- Part of the lowest crosswise member in a vehicle's upright console. It joins two neck plates that run through that member uncut.
- Necks: aluminium plates, 9.53 mm thick, inner faces 160.9 mm apart. Here they reach from 5 to 64.25 mm behind the console's front skin.
- Outside the necks, tubes 25.4 mm high and 31.75 mm deep carry on along the same axis, 48.9 mm behind the front skin, to the console's uprights.
- Room: from 3 to 64.75 mm behind the console's front skin.
- Cable clip: a stick-on foot, 30 mm wide and 19 mm high, on the front.
- Load: a 250 N push on the console's top reaches this part as a moment of 41 N m about a vertical axis.
- 20 a year.

The moment arrives through the outer tubes and has to cross from one neck to the other. The simplest way is to continue the same section: rectangular 6061-T6 tube, 25.4 x 31.75 mm with a 3.18 mm wall, its deeper side fore and aft where the bending is.

Its section modulus that way is about 2,630 mm³, so 41 N m gives 16 MPa. Welding softens 6061 to about 115 MPa beside the seam, which leaves ample margin.

The tube is sawn square to 160.9 mm and welded to the necks' inner faces along its front, top and bottom. Its back edges stay unwelded: they stand 0.5 mm past the necks, at the limit of the room, and the open joint lets out the hot air that would blow through the last of a closed seam. With 3 mm throats, the three welded sides carry the 41 N m at about 28 MPa. The tube has no holes. Its flat front is 25.4 mm high, so the clip's 19 mm foot sticks on fully. Round tube would hold that foot only along a line.

CAD program (CadQuery, mm):

```python
"""Middle tube. z runs across the vehicle, x is the height and y runs fore and aft.
The origin is the tube's middle, 48.9 mm behind the console's front skin."""

import cadquery as cq

T_BEAM = 9.53
CHEEK_X = 70
T_SHIM = 0.91
TUBE_W = 25.4
TUBE_H = 31.75
TUBE_WALL = 3.18
NECK_X = CHEEK_X + T_BEAM + T_SHIM

result = (
    cq.Workplane("XY")
    .rect(TUBE_W, TUBE_H)
    .rect(TUBE_W - 2 * TUBE_WALL, TUBE_H - 2 * TUBE_WALL)
    .extrude(NECK_X, both=True)
)
```
